- Links the fixed end of a toothed instep strap to the side wall of a foot platform, so that the platform lifts with the boot.
- Datum: the strap's screw, on the strap's upper face. The strap slopes down at 32° towards the wall.
- The wall is upright. Strap and wall screw lie in a plane across the foot that leans 34° forward. In that plane, the wall's outer face is 14.8 mm outboard of the datum, and its screw is 61.5 mm below it.
- Both screws clamp through sleeve nuts with 7 mm barrels and 15 mm flanges. The clamped thickness allowed for this piece is 2 mm.
- Pull: allow 100 N, for a 2 kg frame leg jerked out of mud.
- It flexes a little at each step, wet and dirty, from -30 to +50 °C.
- Yearly need: 400.

The tab must turn from the sloping strap to the upright wall and flex there for years. A metal strip would stay bent after a kick, and webbing would let the strap's end flop while the wearer threads the ratchet. Acetal sheet, 2 mm thick, is springy and takes up no water to speak of.

The blank is a plain slot shape, laser-cut and shaped over a form: 26 mm wide, with two 7.1 mm holes 69.5 mm apart. The round ends leave 5.5 mm outside the nuts' flanges.

It has one bend of 58°, the difference between the strap's slope and the wall. The inside radius is 13.5 mm, nearly seven times the thickness, so that the bend doesn't crease.

At a hole 18.9 x 2 mm remains. With 100 N that is 2.6 MPa. The bend has far more to bear, as the pull tries to straighten it. It stands 11 mm off the line between the screws; if it kept its shape, 100 N x 11 mm over a section modulus of 26 x 2² / 6 = 17.3 mm³ would make 64 MPa, about where acetal yields. But the strip gives: at a modulus of 2,700 MPa it opens until some 7 mm are left. That makes 40 MPa, and 42 MPa with the plain pull. Acetal yields at about 65 MPa at room temperature and 50 MPa at +50 °C, so the tab holds, but the bend decides its strength, and in the heat it has little to spare.

The model, in OpenSCAD:

```openscad
// Ladder tab.

$fn = 96;

INNER = 4;  // thickness of the inner link
BOOT_X = 54;
UPRIGHT_X = BOOT_X + INNER;
SOLE = 1.5;
INSTEP_H = 70;
INSTEP_BAND = 2;
LADDER = 2.5;
RATCHET_BASE = 1;
ANCHOR_HOLE = 7.1;
ANCHOR_END = 13;
SOLE_X = UPRIGHT_X + SOLE;

LADDER_LIFT = INSTEP_BAND + RATCHET_BASE;
TAB_LIFT = LADDER_LIFT + LADDER;

// The inner track: a straight, a bend to the slope, a straight, and a bend to point down.
INSTEP_START = 5;
INSTEP_R = 55;
SLOPE = 32;
TAB_BEND = 90 - SLOPE;
TRACK_R = 8;
INSTEP_FLAT = (SOLE_X - TAB_LIFT - INSTEP_START - INSTEP_R * sin(SLOPE)
    - TRACK_R * (1 - sin(SLOPE))) / cos(SLOPE);
TAB_SCREW = 9;  // along the slope of the inner track

tab_flat = INSTEP_FLAT - TAB_SCREW;
tab_r = TRACK_R + TAB_LIFT;  // inside radius of the bend
end = tab_flat + TAB_BEND * PI / 180 * (tab_r + INSTEP_BAND / 2);  // of the bend, on the flat blank

bend_steps = 48;
spare = 1;

// Where a place on the blank's middle line lies after bending, as [x, z], at a height above the sheet's underside.
function spot(along, height = 0) =
    along <= tab_flat ? [along, height] :
    let (turned = TAB_BEND * min(1, (along - tab_flat) / (end - tab_flat)))
    [tab_flat, -tab_r]
        + (tab_r + height) * [sin(turned), cos(turned)]
        + max(0, along - end) * [cos(turned), -sin(turned)];

bend_end = spot(end);
anchor = end + INSTEP_H - INSTEP_R * (1 - cos(SLOPE))
    - (TAB_SCREW + bend_end[0]) * sin(SLOPE)
    + (TAB_LIFT + bend_end[1]) * cos(SLOPE);

// The bent strip, with square ends that are a little too long.
module strip() {
    marks = [
        -ANCHOR_END - spare,
        for (k = [0 : bend_steps]) tab_flat + (end - tab_flat) * k / bend_steps,
        anchor + ANCHOR_END + spare
    ];
    last = len(marks) - 1;
    rotate([90, 0, 0])
        linear_extrude(2 * ANCHOR_END, center = true)
            polygon([
                for (x = marks) spot(x),
                for (k = [last : -1 : 0]) spot(marks[k], INSTEP_BAND)
            ]);
}

// Rounds the end on the -x side and drills its hole.
module end_cutter() {
    translate([0, 0, -spare])
        linear_extrude(INSTEP_BAND + 2 * spare) {
            difference() {
                translate([-ANCHOR_END - 2 * spare, -ANCHOR_END - spare])
                    square([ANCHOR_END + 2 * spare, 2 * (ANCHOR_END + spare)]);
                circle(ANCHOR_END);
            }
            circle(ANCHOR_HOLE / 2);
        }
}

// The origin is the screw that holds the ladder strap, on the strap's upper face.
// x runs down the strap's slope towards the wall, and z stands square to the strap.
module ladder_tab() {
    anchor_spot = spot(anchor);
    difference() {
        strip();
        end_cutter();
        translate([anchor_spot[0], 0, anchor_spot[1]])
            rotate([0, TAB_BEND, 0])
                mirror([1, 0, 0])
                    end_cutter();
    }
}

ladder_tab();
```
